Fingers tighten a phone clamp with this part, which turns an M4 screw at the clamp's rear and may see 0.3 N m from a hard hand. Taking the clamp's rear face as datum, a fixed round turret 14.8 mm across stands 2.5 mm proud of it, and out of the turret comes the screw's tail, 5 mm round with four flats 4 mm apart, from 2.5 to 5.8 mm; the clamp is 22.4 mm high, with its back rounded at 9 mm so that the rear face itself is a flat only 4.4 mm high, and the knob should not stand out above or below the clamp. It is used outdoors, sometimes with cold or damp hands, in 50,000 products a year with one in each.

Grip comes first: 0.3 N m at a 10.3 mm radius is 29 N at the rim. Forty-eight straight ribs, 0.4 mm deep, give hold and still draw from a plain two-plate mould, as the outside narrows slightly toward the face.

ABS is tough enough and takes the fine detail. At 20.6 mm across the knob stays inside the clamp's height. It is hollow, with a 1.5 mm face and a 16.8 mm mouth that goes over the turret and hides it from behind. From above and below, about 2 mm of the turret's side shows between the rim and the clamp's rounded back.

An 8.4 mm hub holds a 4.06 mm square socket. The tail's corners are rounded, so only 3 mm of each flat bears. Dry, the edges would see about 35 MPa at full torque, near what ABS stands, so the knob is bonded on and the adhesive spreads the load.

Eighteen shallow ticks on the face, every third one bolder, let the eye see it turn. They don't measure how far: the pattern repeats every 60 degrees, and the clamp has no mark to read it against.

The part in FreeCAD (millimetres):

```python
"""Knob."""

import math

import FreeCAD as App
import Part
from FreeCAD import Vector

TURRET_Y = 23
TAIL_FLATS = 4
KNOB_D, KNOB_Y, KNOB_RIBS, KNOB_TICKS, KNOB_PLAY = 20.6, (20.8, 28), 48, 18, 0.06


def polar(radius, angle):
    return radius * math.cos(math.radians(angle)), radius * math.sin(math.radians(angle))


def profile(*points):
    """A closed outline through the points."""
    return Part.makePolygon([*points, points[0]])


def slot(x, z, length, width):
    """A face with round ends, along X and centred on (x, 0, z)."""
    r = width / 2
    x0, x1 = x - length / 2 + r, x + length / 2 - r
    outline = [
        Part.LineSegment(Vector(x0, -r, z), Vector(x1, -r, z)),
        Part.Arc(Vector(x1, -r, z), Vector(x1 + r, 0, z), Vector(x1, r, z)),
        Part.LineSegment(Vector(x1, r, z), Vector(x0, r, z)),
        Part.Arc(Vector(x0, r, z), Vector(x0 - r, 0, z), Vector(x0, -r, z)),
    ]
    return Part.Face(Part.Wire([curve.toShape() for curve in outline]))


def make_knob():
    """z = 0 is its rim, 0.3 outside the clamp's rear face, and +z its face; KNOB_Y and TURRET_Y count from a plane 20.5 inside that rear face."""
    high, radius, skin, hub_z = KNOB_Y[1] - KNOB_Y[0], KNOB_D / 2, 1.5, TURRET_Y + 0.15 - KNOB_Y[0]

    knurl = [polar(radius - 0.4 * (k % 3 == 2), 360 * (k + 0.5) / (3 * KNOB_RIBS)) for k in range(3 * KNOB_RIBS)]
    rim = profile(*[Vector(x, y, 0) for x, y in knurl])
    top = profile(*[Vector(0.985 * x, 0.985 * y, high) for x, y in knurl])
    knob = Part.makeLoft([rim, top], True, True)

    bevel = Part.Face(profile(Vector(radius - 1, 0, high), Vector(radius + 1, 0, high), Vector(radius + 1, 0, high - 2)))
    knob = knob.cut(bevel.revolve(Vector(0, 0, 0), Vector(0, 0, 1), 360))

    depth = high - skin
    hollow_r = KNOB_D / 2 - skin - 0.4
    knob = knob.cut(Part.makeCone(hollow_r, hollow_r - depth * math.tan(math.radians(1)), depth))

    hub_h = high - skin - hub_z
    hub = Part.makeCone(4.2, 4.2 + hub_h * math.tan(math.radians(1)), hub_h, Vector(0, 0, hub_z))
    knob = knob.fuse(hub).removeSplitter()

    flats = TAIL_FLATS + KNOB_PLAY
    socket = Part.makeBox(flats, flats, hub_h, Vector(-flats / 2, -flats / 2, hub_z))
    socket = socket.makeFillet(0.6, [e for e in socket.Edges if e.BoundBox.ZLength > hub_h / 2])
    knob = knob.cut(socket)

    ring = Part.makeCylinder(6, 0.2, Vector(0, 0, high - 0.2))
    dial = [ring.cut(Part.makeCylinder(5.7, 0.2, Vector(0, 0, high - 0.2)))]
    for k in range(KNOB_TICKS):
        tick = slot(7.8, high, *((2.2, 0.8) if k % 3 == 0 else (1.7, 0.35))).extrude(Vector(0, 0, -0.2))
        dial.append(tick.rotated(Vector(0, 0, 0), Vector(0, 0, 1), 90 + 360 * k / KNOB_TICKS))
    return knob.cut(dial)


result = make_knob()
Part.show(result)
```
